Two power boards lie side by side on the plywood floor of a drone's pod, and this piece holds them. The datum is the floor's top, midway between the boards; x is forward and y sideways, in mm.

- Each board is 70 x 68 x 1.6 and centred at y ±36.
- Each has four holes for M3 screws, at ±30.5 in x and ±29 in y from its own centre.
- Heavy battery leads are soldered through each board in 4.4 mm holes 24 ahead of its centre, up to 16.5 either side. Thinner leads are soldered through it in four pairs, 15.9 to 31.5 behind its centre and 5 either side, and two more at x -19, y 31 and x -24, y -16 from its centre. All these ends stand out below.
- The boards' undersides must be 7 above the floor.
- Free floor runs from x -41 to x 39, and to 75 on each side.
- Boards are changed in service, so the threads must last.
- Landings reach 18 g. One per aircraft, 100 a year.

Eight loose posts would each need placing by a jig. One sintered PA12 piece places all eight at once and is simply glued to the floor.

It is a flat double frame, 70 x 144.4 mm and 3.2 mm thick, which fits the free floor. Each half has a window of 52 x 50 mm. The window saves weight and leaves the full 7 mm under most of the soldered ends. It doesn't clear them all: it ends 26 ahead of the board's centre, while the battery leads' holes reach 24 + 2.2 = 26.2, and some of the thinner leads lie wholly over the frame. There 7 - 3.2 = 3.8 mm is free, so all ends are trimmed to 2.5 mm below the board before it is screwed down.

The posts are 8 mm across and 7 mm high. Each takes a brass M3 insert 4 mm long in a 4 mm hole, since threads cut in nylon would wear with repeated board changes. That leaves 2 mm of nylon round the insert. The hole goes on below it to 6 mm, for the screw's tip, and stops 1 mm above the floor so that glue can't get in.

CAD program (build123d, mm):

```python
"""Board carrier."""

from build123d import *

CLEAR = {2: 2.4, 3: 3.4, 4: 4.5, 5: 5.5}  # clearance holes by screw size
INSERT_LENGTH = {2: 3, 3: 4, 4: 8, 5: 8}  # knurled brass inserts, in holes of d + 1
BOARD = (70, 68, 1.6)
BOARD_Y = 36
BOARD_HOLES = (30.5, 29)
BOARD_POST = 7
CARRIER_THICK = 3.2
UP = Align.CENTER, Align.CENTER, Align.MIN
DOWN = Align.CENTER, Align.CENTER, Align.MAX


def corners(x, y):
    return [(a * x, b * y) for a in (1, -1) for b in (1, -1)]


def insert_hole(d, through):
    """From z = 0 down: the seat of a heat-set insert, and the screw's hole beyond it."""
    with BuildPart() as hole:
        Cylinder((d + 1) / 2, INSERT_LENGTH[d], align=DOWN)
        Cylinder(CLEAR[d] / 2, through, align=DOWN)
    return hole.part


with BuildPart() as carrier:
    with BuildSketch():
        with GridLocations(0, 2 * BOARD_Y, 1, 2):
            RectangleRounded(BOARD[0], 2 * BOARD_Y + 0.4, 1)
            RectangleRounded(BOARD[0] - 18, BOARD[1] - 18, 4, mode=Mode.SUBTRACT)
    extrude(amount=CARRIER_THICK)
    with GridLocations(0, 2 * BOARD_Y, 1, 2), Locations(*corners(*BOARD_HOLES)):
        Cylinder(4, BOARD_POST, align=UP)
        with Locations((0, 0, BOARD_POST)):
            add(insert_hole(3, BOARD_POST - 1), mode=Mode.SUBTRACT)

result = carrier.part
```
